- Lever by which a thin rod turns a foam control surface on a model aircraft.
- Three per aircraft, 15,000 a year.
- Datum: the surface's underside, directly below the rod's pivot.
- The surface is 3.9 to 4.6 mm thick and about 12 mm from hinge to rear edge. The lever is put in from below and must leave the underside smooth.
- The pivot is 12 mm above the datum: a 1.6 mm round stud, lying across the lever, with 1.5 mm of plain shank.
- The stud turns, and rocks up to 8° as the surface swings. Play at the pivot should stay near 0.1 mm.
- The rod runs alongside, parallel to the lever's flat sides and 2.6 mm from the middle of its thickness. It pulls or pushes up to 12 N if the surface jams.

Foam cannot hold a pin, so the load goes through a wide foot: 6 x 8 mm, 0.8 mm thick, with its corners rounded by 2 mm. It lies flush with the underside. In a jam this is not enough: 12 × 12 = 144 N mm over 6 × 8² / 6 = 64 mm³ presses the foam with 2.3 MPa, and light foam crushes at 0.2 to 0.3 MPa. The lever then tears loose, and must be glued in anew before the next flight. A foot for the full 12 N would need 144 / 0.2 = 720 mm³, or 43 x 10 mm, which is nearly the whole depth of the surface. So the linkage must change: each rod needs a sprung link that stays stiff up to 0.5 N and then gives way, pulled or pushed, without passing 1 N over the servo arm's 10 mm of travel. That leaves 1 × 12 / 64 = 0.19 MPa on the foam. Flight asks for less: at 20 m/s the air's 0.00025 MPa on a surface of 116 x 12 mm gives 0.35 N, or 0.35 × 6 / 12 = 0.2 N at the rod.

The blade is 1.2 mm thick, which leaves end play on the 1.5 mm shank. It is 4.8 mm deep at the bottom and 4.2 mm at the pivot. A jam gives 12 × 11.2 = 134 N mm just above the foot. Over 1.2 × 4.76² / 6 = 4.5 mm³ that is 30 MPa. The rod's offset can add a twist of up to 12 × 2.6 = 31 N mm. Over 0.28 × 4.76 × 1.2² = 1.9 mm³ that is 16 MPa of shear. Together they come to at most √(30² + 3 × 16²) = 41 MPa, which unfilled nylon can carry for a moment.

The 1.7 mm hole gives the stud 0.1 mm of play. A straight hole through 1.2 mm would bind when the stud rocks. So only the middle 0.4 mm is cylindrical, and both sides flare by 15°.

Injection moulding suits 15,000 a year and forms the waisted hole without machining, with the mould parted through the blade's middle.

The part in CadQuery (millimetres):

```python
"""Horn."""

import math
import cadquery as cq

LEFT, RIGHT = 1, -1
HORN_H, HORN_T, HORN_ROOT, HORN_TOP = 12, 1.2, 4.8, 4.2
HORN_HOLE, HORN_LAND, HORN_FLARE = 1.7, 0.4, 15  # the hole is waisted, so that the stud rocks in it with 0.1 of play
FOOT_L, FOOT_W, FOOT_T, FOOT_CORNER = 8, 6, 0.8, 2

foot = (
    cq.Workplane("XY")
    .box(FOOT_W, FOOT_L, FOOT_T, centered=(True, True, False))
    .edges("|Z")
    .fillet(FOOT_CORNER)
)

blade = (
    cq.Workplane("YZ")
    .moveTo(-HORN_ROOT / 2, 0)
    .lineTo(HORN_ROOT / 2, 0)
    .lineTo(HORN_TOP / 2, HORN_H)
    .threePointArc((0, HORN_H + HORN_TOP / 2), (-HORN_TOP / 2, HORN_H))
    .close()
    .moveTo(0, HORN_H)
    .circle(HORN_HOLE / 2)
    .extrude(HORN_T / 2, both=True)
)

horn = foot.union(blade)
for side in (LEFT, RIGHT):
    flare = cq.Solid.makeCone(
        HORN_HOLE / 2,
        HORN_HOLE / 2 + HORN_T * math.tan(math.radians(HORN_FLARE)),
        HORN_T,
        pnt=cq.Vector(side * HORN_LAND / 2, 0, HORN_H),
        dir=cq.Vector(side, 0, 0),
    )
    horn = horn.cut(cq.Workplane(obj=flare))

result = horn
```
